We need 20,000 a year of the ring that turns with a gearbox shaft and passes its thrust to a row of balls. Measure axially from the face that takes the thrust.

1. Shaft 35 k5, with a 42 mm shoulder and 1 mm fillet at the thrust face. A lock nut and washer clamp the other face; allow a 0.6 mm fillet there. Ring bore 35 +0/-0.012, width 17 +0/-0.12.
2. Twelve balls of 11.906 mm, centres on a 53.5 mm circle at 8.485 mm. The ring pushes them outward and away from the thrust face, 40° from radial, with up to 8.5 kN each under a radial load, which lowers the angle there to 34°. The contact patch can reach 69°.
3. A cage surrounds the ring: bore 52.4 mm from 0.5 to 8 mm, narrowing to 45.5 mm at 14 mm. It wanders 0.4 mm and must not touch.
4. Loose in the hand, the balls can spread to leave a 41.73 mm circle. The ring must not slip out thrust face first.
5. Gear oil, -40 to +120 °C.

The patch limit and the cage fix the shoulder between them. At 49.6 mm diameter it carries the raceway to 69.9°, just past the patch, and leaves 1.4 mm to the cage, or 1.0 mm when the cage wanders. The margin at the raceway's edge is thin, and I accept it for the cage's sake.

A 6.17 mm groove, 0.518 of the ball, has its centre on the 40° line, so its bottom comes to 41.49 mm diameter. Behind it the ring rises only to a 42 mm land. That is 0.27 mm larger than the circle inside the spread balls, enough to catch them in handling, and it gives the lathe a cylinder to hold while the groove is cut.

The steel is 100Cr6, forged, turned, hardened and ground, with a superfinished raceway. The bore has a 10° lead-in at each end, with corner radii of 1.2 mm at the thrust face and 0.7 mm at the nut.

The model, in build123d:

```python
"""Inner ring, built about z, with z = 0 through the ball centres.

The front is the thrust face, at z = +8.485; the brief's distances run from there toward -z.
"""

from math import cos, radians, sin, sqrt, tan
from build123d import *

BORE = 35
WIDTH, WIDTH_UNDER = 17, 0.06
BIG_CORNER, BIG_LEAD = 1.2, 2.6  # at the thrust face
SMALL_CORNER, SMALL_LEAD = 0.7, 1.4  # at the nut's face
LEAD_ANGLE = 10
EDGE = 0.2  # break on the outer edge of the nut's face
BALL = 11.906  # 15/32 inch, ISO 3290 grade G16, in gauges 0.002 apart from -0.01 to +0.01
PITCH = 53.5  # circle through the ball centres
CONTACT = 40  # degrees from the radial plane
INNER_SHOULDER = 49.6  # takes the raceway up to 70 degrees, just past the contact patch
SHOULDER_EDGE = 0.4
INNER_GROOVE = 6.17  # 0.518 of the ball
RIDGE = 42  # low side, which stops the ring sliding out to the front
FACE = (WIDTH - WIDTH_UNDER / 2) / 2  # the middle of the width's band
BALL_CENTRE = Vector(PITCH / 2, 0)
LOAD_LINE = Vector(cos(radians(CONTACT)), -sin(radians(CONTACT)))
INNER_CENTRE = BALL_CENTRE + LOAD_LINE * (INNER_GROOVE - BALL / 2)


def groove_end(centre, groove, diameter, side):
    """Where a raceway runs out at a diameter, toward the front (1) or the rear (-1)."""
    return diameter / 2, centre.Y + side * sqrt(groove**2 - (diameter / 2 - centre.X) ** 2)


def seat(diameter, way, front_lead, rear_lead):
    """An outside (way 1) or a bore (-1) from the front face to the rear one, with its two lead-ins."""
    radius, fall = diameter / 2, way * tan(radians(LEAD_ANGLE))
    return [(radius - front_lead * fall, FACE), (radius, FACE - front_lead),
            (radius, rear_lead - FACE), (radius - rear_lead * fall, -FACE)]


def corners(sketch, *points):
    """The corners of a section that lie at these points."""
    return [sketch.vertices().sort_by_distance(point)[0] for point in points]


shoulder = groove_end(INNER_CENTRE, INNER_GROOVE, INNER_SHOULDER, 1)
ridge = groove_end(INNER_CENTRE, INNER_GROOVE, RIDGE, -1)
front_rim, rear_rim = (INNER_SHOULDER / 2, FACE), (RIDGE / 2, -FACE)
bore = seat(BORE, -1, BIG_LEAD, SMALL_LEAD)  # shaft seat 7207
with BuildPart() as ring:
    with BuildSketch(Plane.XZ) as section:
        with BuildLine():
            Polyline(shoulder, front_rim, *bore, rear_rim, ridge)
            RadiusArc(ridge, shoulder, INNER_GROOVE)
        make_face()
        fillet(corners(section, bore[0]), BIG_CORNER)
        fillet(corners(section, bore[-1]), SMALL_CORNER)
        chamfer(corners(section, front_rim), SHOULDER_EDGE)
        chamfer(corners(section, rear_rim), EDGE)
    revolve(axis=Axis.Z)

result = ring.part
```
